- Protects the outer side of a prosthetic knee's plastic frame from knocks, and covers its open rear edge and three screw heads.
- Datum: knee axis; x backward, z up.
- Frame: 4 mm wall, its side 32 mm from the mid-plane at the axis, leaning in 1.6° downward. Its top edge climbs from (-21, 8) to (-13, 19), runs level to above the axis, and is a 19 mm round about the axis from there back. The rear edge then passes (11, -24), (12, -49), (25, -75), (41, -99) and (50, -111). The calf's back is 44 mm behind the axis at z -143, leans backward 12° going up, and has 18 mm corners. At the axis the front is at x -48, also with 18 mm corners.
- Screw heads: z -31, at x -21, -9.5 and 2, sunk below the frame's side in 9.4 mm countersinks.
- A bearing flange of 25 mm diameter sits on the axis and must stay open.
- A kneecap covers the front above z 2, back to x -22 at its top (z 23) and x -21.3 at its foot.
- A rear cover ends at z -145. A matching guard meets this one at the mid-plane behind the calf.
- Knocks, sweat, rain, sunlight. 1,500 a year.

Knocks and weather ask for a soft skin that doesn't crack in sunlight: EPDM rubber, pressed in a mould over a core with the frame's shape.

The band is 2.5 mm thick over a 0.1 mm glue line and follows the frame's lean and curves. It sweeps from the kneecap down to the calf, wide enough to hide all three screw heads. Along the open rear edge it reaches about 3 mm past the frame and turns in over the full 4 mm wall, so the edge is cushioned and not just covered. The same lip follows the round at the top, at 22 mm radius.

A 26 mm hole leaves 0.5 mm round the bearing flange. The front border runs into the kneecap with a 0.3 mm gap below it; behind it the gap widens from 0.3 mm at the top to 0.55 mm at the kneecap's foot. Outer edges are rounded to 1.8 mm, so that trousers slide over them.

The model, in CadQuery:

```python
"""Outer guard. The knee axis, the brief's datum, lies at x 8, z 490 here."""

import math
import cadquery as cq


def sin(degrees):
    return math.sin(math.radians(degrees))


def cos(degrees):
    return math.cos(math.radians(degrees))


def tan(degrees):
    return math.tan(math.radians(degrees))


EDGE = 0.3  # gap to the kneecap
BOND = 0.1  # glue line
KNEE_X, KNEE_Z = 8, 490
FRAME_ROWS = [(275, -24, 22), (335, -25, 22), (392, -26, 22), (420, -33, 20), (448, -39, 18), (516, -40.5, 18)]
FRAME_NECK, FRAME_WALL = 275, 4
FRAME_BACK, BACK_LEAN, BACK_R = 37, 12, 18  # the calf, from the neck upward
FRAME_HALF, SIDE_LEAN = 26, 1.6
FRAME_FRONT_TOP, CHEEK_R, CHEEK_FRONT = 498, 19, (-13, -5)
FRAME_EDGE = [(19, 466), (20, 441), (33, 415), (49, 391), (58, 379)]  # the open back, from the cheek down to the calf
EDGE_R = 12
AXIS_SEAT_D = 26
GUARD_T, GUARD_R = 2.6, 22
GUARD_FRONT = [(-25, 491.7), (-20, 457), (-8, 427), (7, 403), (27, 372), (47, 347)]
GUARD_BACK = [(22, 465), (23, 442), (36, 417), (51.5, 393), (59.5, 382)]
KNEECAP_BACK = -14
COLLAR_BOTTOM = 222


def row_at(rows, place):
    """The row at that place, on curves that pass through the given rows and never overshoot them."""
    rates = [[(v - u) / (b[0] - a[0]) for u, v in zip(a, b)] for a, b in zip(rows, rows[1:])]
    slopes = [rates[0], *([2 * p * q / (p + q) if p * q > 0 else 0 for p, q in zip(a, b)] for a, b in zip(rates, rates[1:])), rates[-1]]
    k = sum(place > row[0] for row in rows[1:-1])
    h = rows[k + 1][0] - rows[k][0]
    t = (place - rows[k][0]) / h
    return [(1 + 2 * t) * (1 - t) ** 2 * a + t * (1 - t) ** 2 * h * p + t * t * (3 - 2 * t) * b + t * t * (t - 1) * h * q
            for a, b, p, q in zip(rows[k], rows[k + 1], slopes[k], slopes[k + 1])]


def oval(z, front, back, half, front_r, back_r, grow=0):
    """The outline of a level section with flat sides and large corners."""
    return (
        cq.Sketch()
        .rect(back - front + 2 * grow, 2 * (half + grow))
        .vertices("<X")
        .fillet(front_r + grow)
        .reset()
        .vertices(">X")
        .fillet(back_r + grow)
        .reset()
        .wires()
        .val()
        .moved(cq.Location(cq.Vector((front + back) / 2, 0, z)))
    )


def frame_sizes(z):
    _, front, front_r = row_at(FRAME_ROWS, z)
    rise = z - FRAME_NECK
    return front, FRAME_BACK + rise * tan(BACK_LEAN), FRAME_HALF + rise * tan(SIDE_LEAN), front_r, BACK_R


def frame_body(grow):
    """The frame's untrimmed form from the neck upward, grown or shrunk all round."""
    heights = [FRAME_NECK + (FRAME_ROWS[-1][0] - FRAME_NECK) * k / 16 for k in range(17)]
    return cq.Workplane(obj=cq.Solid.makeLoft([oval(z, *frame_sizes(z), grow) for z in heights]))


def cheek_point(radius, angle):
    """A point on the round of a cheek."""
    return KNEE_X + radius * cos(angle), KNEE_Z + radius * sin(angle)


def cheek_end(radius):
    """Where the round of a cheek runs into the open back."""
    return cheek_point(radius, -20)


def rounded_line(path, points, radius):
    """Continues the path from the first point to the last, with the corners between them rounded."""
    points = [cq.Vector(*point) for point in points]
    for before, corner, after in zip(points, points[1:], points[2:]):
        u, v = (before - corner).normalized(), (after - corner).normalized()
        half = u.getAngle(v) / 2
        reach = radius / math.tan(half)
        start, end = corner + u * reach, corner + v * reach
        middle = corner + (u + v).normalized() * (radius / math.sin(half) - radius)
        path = path.lineTo(start.x, start.y).threePointArc((middle.x, middle.y), (end.x, end.y))
    return path.lineTo(points[-1].x, points[-1].y)


def frame_outline():
    """The frame seen from the side."""
    top, calf = KNEE_Z + CHEEK_R, FRAME_EDGE[-1][1]
    path = cq.Workplane("XZ").moveTo(*cheek_end(CHEEK_R))
    return (
        rounded_line(path, [cheek_end(CHEEK_R), *FRAME_EDGE, (90, calf)], EDGE_R)
        .lineTo(90, COLLAR_BOTTOM)
        .lineTo(-60, COLLAR_BOTTOM)
        .lineTo(-60, FRAME_FRONT_TOP)
        .lineTo(CHEEK_FRONT[0], FRAME_FRONT_TOP)
        .lineTo(CHEEK_FRONT[1], top)
        .lineTo(KNEE_X, top)
        .threePointArc(cheek_point(CHEEK_R, 35), cheek_end(CHEEK_R))
        .close()
    )


def guard_outline():
    top, seam = KNEE_Z + GUARD_R, KNEECAP_BACK + EDGE
    calf = (80, GUARD_BACK[-1][1])
    path = (
        cq.Workplane("XZ", origin=(0, -BOND, 0))
        .spline(GUARD_FRONT)
        .lineTo(80, GUARD_FRONT[-1][1])
        .lineTo(*calf)
    )
    return (
        rounded_line(path, [calf, *reversed(GUARD_BACK), cheek_end(GUARD_R)], EDGE_R)
        .threePointArc(cheek_point(GUARD_R, 35), (KNEE_X, top))
        .lineTo(seam, top)
        .lineTo(seam + 1, GUARD_FRONT[0][1])
        .close()
    )


def guard_outside():
    band = frame_body(GUARD_T).intersect(guard_outline().extrude(50))
    skin = [face.Edges() for face in band.faces("%BSPLINE").vals()]
    # the rim of the skin: edges that only one of its faces has
    return (
        band.edges()
        .filter(lambda edge: sum(any(edge.isSame(other) for other in edges) for edges in skin) == 1)
        .fillet(1.8)
    )


def guard_seat():
    """The frame with its glue line, as the guards close over its edge."""
    return (
        frame_outline()
        .offset2D(2 * BOND, "intersection")
        .extrude(60, both=True)
        .intersect(frame_body(BOND))
    )


def make_inner_guard():
    axis_seat = cq.Workplane("XZ", origin=(KNEE_X, 0, KNEE_Z)).circle(AXIS_SEAT_D / 2).extrude(50)
    return guard_outside().cut(frame_body(-FRAME_WALL)).cut(guard_seat()).cut(axis_seat)


result = make_inner_guard().mirror("XZ")
```
